- Holds down the leading edge of a lift-off cover on a drone's nose, and stops the cover sliding forward. The other edge has its own catches.
- The cover is tilted 3 degrees, its front goes in first, then the rear is pressed down.
- Datum: x forward, y left, z up. Two fixed keepers, each 12 mm wide, centred at y ±14: rear edge x 141, underside about z 120.
- The cover's underside lies 1.1 mm under the hull's surface. Hull, as x/half width/top/bottom: 80/66/133/33, 147/51/128/39, 205/37/120/52; section exponent 2.4.
- A fixed rim surrounds the room: front edge x 147.5, corner radius 41.5, half width 42.5.
- A seal lifts the whole cover with 11 N; half comes here.
- Damp, -10 to 40 °C. Yearly need: 500.

Two hooks on one curved bar keep their spacing without a jig. The bar must follow the cover's double curve and the hooks are undercut, so I print it in PA12 powder.

A flange 6 mm long and 1.5 mm thick gives the glue its area under the cover. A rib along its front edge, 1.5 mm thick and reaching 7 mm below the hull's surface, keeps the cover's arch. The ends stop 0.3 mm short of the rim.

Each leg is 12 mm wide and 1.8 mm thick. Its front face lies at x 141, against the keeper's edge, and that stops the cover sliding forward. The foot reaches 2 mm under the keeper and is 2 mm thick. Its tip is bevelled by 0.8 × 0.6 mm so that it finds its way in when tilted.

Each hook holds 11 / 4 = 2.8 N. At the foot's root that is 2.8 × 2 / 8 = 0.7 MPa, so stiffness and handling set the sizes.

CAD program (CadQuery, mm):

```python
"""Front hooks."""

import math
import cadquery as cq

LEFT, RIGHT = 1, -1
BOND = 0.1  # glue line
BODY = [(-700, 10, 120, 97), (-630, 15, 120, 91), (-550, 22, 120, 83), (-470, 31, 123, 73), (-390, 45, 127, 61), (-295, 66, 133, 49), (-195, 84, 136, 40), (-100, 89, 138, 34),
        (0, 81, 136, 32), (80, 66, 133, 33), (147, 51, 128, 39), (205, 37, 120, 52), (235, 28, 115, 62), (264, 17, 107, 73)]  # x, half width, top, bottom
NOSE_X = 256
FULLNESS, LEAN = 2.4, 0.04  # of the section; draft from the centre seam
FRONT_HATCH = (12, 153, 48, 18, 47)  # rear end, front end, half width, rear and front corner radius
HATCH_WALL = 1.1
SILL_IN = 5.5
SILL_T = 1.1
GASKET_T = 1.6
HOOKS_AT = (141, 14)
LATCH_W, LATCH_PLAY, BAR_T, BAR_W, BAR_DEEP, HOOK_L, HOOK_T = 12, 0.3, 1.5, 6, 7, 2, 2
KEEPER_L = 9


def through(rows, x):
    """A table's row at x, on curves that pass through its rows and never overshoot them."""
    k = min(max(sum(r[0] <= x for r in rows) - 1, 0), len(rows) - 2)
    rate = lambda i: [(b - a) / (rows[i + 1][0] - rows[i][0]) for a, b in zip(rows[i][1:], rows[i + 1][1:])]
    slope = lambda i: rate(0) if i == 0 else rate(i - 1) if i == len(rows) - 1 else [2 * p * q / (p + q) if p * q > 0 else 0 for p, q in zip(rate(i - 1), rate(i))]
    h = rows[k + 1][0] - rows[k][0]
    t = (x - rows[k][0]) / h
    return [(1 + 2 * t) * (1 - t) ** 2 * a + t * (1 - t) ** 2 * h * p + t * t * (3 - 2 * t) * b + t * t * (t - 1) * h * q for a, b, p, q in zip(rows[k][1:], rows[k + 1][1:], slope(k), slope(k + 1))]


def steps(a, b, count):
    return [a + (b - a) * k / count for k in range(count + 1)]


def curve(points):
    return cq.Edge.makeSpline(points, parameters=list(range(len(points))))


def oval(angle, fullness):
    c, s = math.cos(angle), math.sin(angle)
    r = (abs(c) ** fullness + abs(s) ** fullness) ** (-1 / fullness)
    return r * c, r * s


def slab(x0, x1):
    return cq.Workplane("XY", origin=(x0, 0, 120)).box(x1 - x0, 200, 100, centered=(False, True, True))


def skin_point(x, angle, inset=0.0):
    """The body's left side at x, from the top seam (angle 0) to the bottom one, inset under the skin."""
    def on(x, angle):
        width, top, bottom = through(BODY, x)
        high, wide = oval(angle, 2 + (FULLNESS - 2) * min(1, (NOSE_X + 10 - x) / 80))
        return cq.Vector(x, width * wide, (top + bottom) / 2 + ((top - bottom) / 2 - LEAN * width * wide) * high)
    normal = (on(x, angle + 0.01) - on(x, angle - 0.01)).cross(on(x + 2, angle) - on(x - 2, angle)).normalized()
    p = on(x, angle) + cq.Vector(0, normal.y, normal.z) * (inset / (1 - normal.x ** 2))
    return cq.Vector(x, 0, p.z) if abs(math.sin(angle)) < 1e-6 else p


def body_line(x, inset, side=LEFT, count=14):
    return [cq.Vector(x, side * p.y, p.z) for p in (skin_point(x, a, inset) for a in steps(0, math.pi, count))]


STATIONS = steps(BODY[0][0] + 8, BODY[-1][0], 36)


def body(inset=0.0):
    """The whole body, inset under its skin."""
    sections = [cq.Wire.assembleEdges([curve(body_line(x, inset, LEFT)), curve(body_line(x, inset, RIGHT)[::-1])]) for x in STATIONS]
    return cq.Workplane(obj=cq.Solid.makeLoft(sections))


def hatch_prism(hatch, grow=0.0):
    rear, front, half, rear_r, front_r = hatch
    return (
        cq.Workplane("XY", origin=((rear + front) / 2, 0, 96))
        .rect(front - rear + 2 * grow, 2 * (half + grow))
        .extrude(50)
        .edges("|Z and <X").fillet(rear_r + grow)
        .edges("|Z and >X").fillet(front_r + grow)
    )


def crown(x, y=0.0, inset=0.0):
    """The body's height at x and y."""
    low, high = 0, math.pi / 2
    for _ in range(24):
        middle = (low + high) / 2
        low, high = (low, middle) if skin_point(x, middle, inset).y > y else (middle, high)
    return skin_point(x, low, inset).z


LEDGE = HATCH_WALL + GASKET_T

# Where the hooks bear on their keepers: x, the spans' middle in y, and z
x, y = HOOKS_AT
z = round(crown(x + KEEPER_L, y + LATCH_W / 2, LEDGE + SILL_T) - 0.5, 1)
front, foot = x - LATCH_PLAY, z - HOOK_T

room = hatch_prism(FRONT_HATCH, -SILL_IN - LATCH_PLAY)
ledge_body = body(LEDGE)

# A flange that is bonded under the hatch
flange = room.intersect(slab(front - BAR_W, front)).intersect(body(HATCH_WALL + BOND)).cut(ledge_body)

# a rib along its front that keeps the hatch's arch
rib = room.intersect(slab(front - BAR_T, front)).intersect(ledge_body).cut(body(BAR_DEEP))

# and hooks that hang from it
hook = (
    cq.Workplane("XZ")
    .polyline([(front - BAR_T, z + 15), (front - BAR_T, foot), (x + HOOK_L, foot), (x + HOOK_L, z - 0.6), (x + HOOK_L - 0.8, z), (x, z), (x, z + 15)])
    .close()
    .extrude(LATCH_W / 2, both=True)
)
hooks = hook.translate((0, y, 0)).union(hook.translate((0, -y, 0))).intersect(ledge_body)

result = flange.union(rib).union(hooks)
```
